The incoming 10 kV cubicle needs a bottom, over the cable pit. Measure from the cubicle's middle, x towards its free side, y to the rear.

The cubicle covers ±187.5 by ±375 mm. Another cubicle touches it at x = -187.5. Its removable front cover reaches y = -403. On the free side an arc duct fills y = ±250, with room under it for a ledge 36 mm wide. The floor has M6 threads at (205, ±300) and (±140, -420).

Three single cores, 36.4 A each, rise through M32 grommets at x = 110, y = -185, -50 and 235. An arc inside must blow down into the pit: the floor is open 250 x 320 mm round (-40, 200), where a flap of 240 x 310 mm will hang under your plate. Damp air comes up from the pit. 200 a year.

One flat plate closes the cubicle, holds it down and lets cables in and arc gas out. Galvanised sheet, 3 mm thick, resists the pit's damp, and laser cutting makes the outline and every opening in one pass.

The plate measures 409 x 810 mm. It stands out 35 mm on the free side and 60 mm in front, because the fixing screws must be reached from outside the cubicle. The front pair sits 17 mm ahead of the cover, and the side pair beyond the ends of the arc duct. On the closed side the plate stops 1 mm short of the next cubicle.

The vent is 210 x 280 mm, so the flap laps its edge by 15 mm all round. The cable holes are 32.3 mm, for M32 grommets. Steel does close round each single core here, but at 36.4 A it warms little, so a dearer non-magnetic plate is not needed.

The model, in build123d:

```python
"""MV gland plate."""

from build123d import *

def about(size, middle=0):
    return middle - size / 2, middle + size / 2


def grid(first, second):
    return [(a, b) for a in first for b in second]


FLOOR_T = 3
MV_WIDE = 375
MV_DEEP = 750
MV_UNITS = {"incoming": MV_WIDE, "feeder": 0}
MV_ANCHORS = {unit: grid([hand * 205], about(600)) + grid(about(280), [-420]) for unit, hand in zip(MV_UNITS, (1, -1))}
ARC_VENT = (210, 280)
ARC_VENT_AT = (-40, 200)
CORES_X, CORES_Y = 110, (-185, -50, 235)  # the site's cable, 3 x 70 mm2, is parted in the pit into these three cores
MV_GLANDS = grid([CORES_X], CORES_Y)
CUT = Mode.SUBTRACT


def push(sketch, axis, span, mode=Mode.ADD, at=Location()):
    """Extrudes a sketch over a span."""
    plane = {"X": Plane.YZ.offset(min(span)), "Y": Plane.XZ.offset(-max(span)), "Z": Plane.XY.offset(min(span))}[axis]
    plane = Plane(at * plane.location)
    extrude(plane * sketch, amount=abs(span[1] - span[0]), dir=plane.z_dir, mode=mode)


def rod(d, axis, span, spots=((0, 0),), mode=Mode.ADD):
    with BuildSketch() as sketch:
        with Locations(*spots):
            Circle(d / 2)
    push(sketch.sketch, axis, span, mode)


def drill(d, axis, span, spots=((0, 0),)):
    rod(d, axis, span, spots, CUT)


def pad(size, axis, span, spots=((0, 0),), radius=0, turn=0, mode=Mode.ADD):
    with BuildSketch() as sketch:
        with Locations(*spots):
            if radius * 2 == min(size):
                SlotOverall(max(size), min(size), rotation=turn + 90 * (size[1] > size[0]))
            elif radius:
                RectangleRounded(*size, radius, rotation=turn)
            else:
                Rectangle(*size, rotation=turn)
    push(sketch.sketch, axis, span, mode)


def window(size, axis, span, spots=((0, 0),), radius=0, turn=0):
    pad(size, axis, span, spots, radius, turn, CUT)


unit = "incoming"
hand = 1

with BuildPart() as p:
    pad((MV_WIDE + 34, MV_DEEP + 60), "Z", (0, FLOOR_T), [(hand * 18, -30)], 2)
    drill(6.6, "Z", (0, FLOOR_T), MV_ANCHORS[unit])
    window(ARC_VENT, "Z", (0, FLOOR_T), [ARC_VENT_AT], 10)
    if unit == "incoming":
        drill(32.3, "Z", (0, FLOOR_T), MV_GLANDS)  # gland hole M32

result = p.part
```
